Each thermal cycler carries one label on the back that identifies the machine and must stay readable for its life, so 3,000 are needed a year. It goes on a flat moulded plastic face, in a free field that starts at the right edge of a USB recess and runs 57 mm to the right, to a screw pocket, and 75 mm up from the panel's lower bevel to the vent slots. The machine stands indoors at 15 to 30 °C, and the label is wiped again and again with 70% ethanol; it carries no load beyond the rubbing of the cloth.

Wiping with ethanol decides the material. Paper would soak and tear, while PET film keeps its shape and isn't attacked, so I use PET 0.2 mm thick and glue it to the panel. Ethanol can still rub bare print off the film, so the print lies under a clear PET film, laminated on before cutting and counted in the 0.2 mm.

The label is 47 × 71 mm. That uses most of the 57 × 75 mm field and still leaves 10 mm in width and 4 mm in height to share between its edges, so it can be set by hand without covering a slot or running over the bevel. The corners have a radius of 3 mm, because a cloth catches and lifts a sharp corner first.

It is a plain flat outline, so a steel-rule die cuts it from printed sheet.

CAD program (CadQuery, mm):

```python
"""Identity label."""

import cadquery as cq

LABEL_T = 0.2

w = 47
h = 71
r = 3
t = LABEL_T

result = (
    cq.Workplane("XY")
    .rect(w, h)
    .extrude(t)
    .edges("|Z")
    .fillet(r)
)
```
